After a servo motor's twelve stator slots are wound, each still needs its mouth closed and its two neighbouring coils kept apart, in varnish at about 125 °C and through a 1,500 V test. Seen along the axis, the slot lies between 11 mm wide teeth 30° apart; a paper liner covers its inner side up to 41.3 mm from the axis, but its two lips reach only 3.7 mm from each tooth flank, leaving the middle open. Measured along their teeth, the coils begin at 41.8 mm and end at 51.5, with a 2.3 mm gap between them, the liner is 89 mm long, and the part has to go in endways past the finished coils. At twelve per motor that makes 120,000 a year.

One folded strip can do both jobs. I cut it from 0.25 mm class H aramid paper, which stands the heat and takes up varnish, and fold it hot into a T. A moulded wedge would need thicker walls than the 0.5 mm between liner and coil allows.

The two feet lie on the liner's lips and overlap them by 2.2 mm each, so the mouth is shut without a butt joint. With 0.25 mm of paper in that 0.5 mm space, 0.25 is left for sliding.

The web is the same paper doubled, about 1.1 mm thick over its fold, in the 2.3 mm gap. It reaches 53 mm from the axis at mid-slot, level with the coils' outer corners there, so no wire of one coil faces the next directly. Folds have a 0.3 mm inside radius. The length matches the liner's 89 mm, which carries the barrier out beyond the steel at both ends.

The model, in FreeCAD:

```python
"""Slot wedge."""

import math
import FreeCAD as App
import Part
from FreeCAD import Vector

SHEET_T = 0.5
SHEETS = 168
CORE_L = SHEETS * SHEET_T
SLOTS = 12
TOOTH_W = 11
SHOE_R = 41
SLOT_ANGLE = 360 / SLOTS
PAPER_T = 0.25
LINER_PLAY = 0.05
LINER_CUFF = 2.5
LINED = LINER_PLAY + PAPER_T  # how far the liner stands into the slot
LINER_L = CORE_L + 2 * LINER_CUFF
WEDGE_EDGE = 1.5
WEDGE_END = 53
FOLD_R = 0.3


def lean(depth, draft):
    return depth * math.tan(math.radians(draft))


def wedge_fold(offset):
    """One side of the wedge's paper, offset from its middle: its feet lie on the liner's lips and shut the slot, its doubled web parts the two coils."""
    r, foot, half = FOLD_R + PAPER_T / 2, SHOE_R + LINED + PAPER_T / 2, SLOT_ANGLE / 2
    turn = App.Rotation(Vector(0, 0, 1), -half)
    toe, knee = (turn.multVec(Vector(foot, y, 0)) for y in (TOOTH_W / 2 + WEDGE_EDGE, lean(foot, half) - r / math.cos(math.radians(half))))

    # the bend at the knee, from square to the foot to square to the web
    center = Vector(knee.x + lean(r, (90 - half) / 2), -2 * r, 0)
    across_foot, across_web = turn.multVec(Vector(-1, 0, 0)), Vector(0, 1, 0)
    across_bend = (across_foot + across_web).normalize()

    points = [toe + across_foot * offset]
    points += [center + across * (r + offset) for across in (across_foot, across_bend, across_web)]
    points.append(Vector(WEDGE_END - r, offset - r, 0))
    mirrored = [Vector(p.x, -p.y, 0) for p in reversed(points)]
    points = points + [Vector(WEDGE_END - offset, 0, 0)] + mirrored

    # from toe to toe, a straight before each bend and one after the last
    edges = []
    for i in (0, 3, 6):
        edges.append(Part.LineSegment(points[i], points[i + 1]).toShape())
        edges.append(Part.Arc(points[i + 1], points[i + 2], points[i + 3]).toShape())
    edges.append(Part.LineSegment(points[9], points[10]).toShape())
    return edges, points[0], points[10]


inner, inner_start, inner_end = wedge_fold(PAPER_T / 2)
outer, outer_start, outer_end = wedge_fold(-PAPER_T / 2)
outline = Part.Wire(
    inner
    + [Part.LineSegment(inner_end, outer_end).toShape()]
    + outer[::-1]
    + [Part.LineSegment(outer_start, inner_start).toShape()]
)
wedge = Part.Face(outline).extrude(Vector(0, 0, LINER_L))

result = wedge
Part.show(result)
```
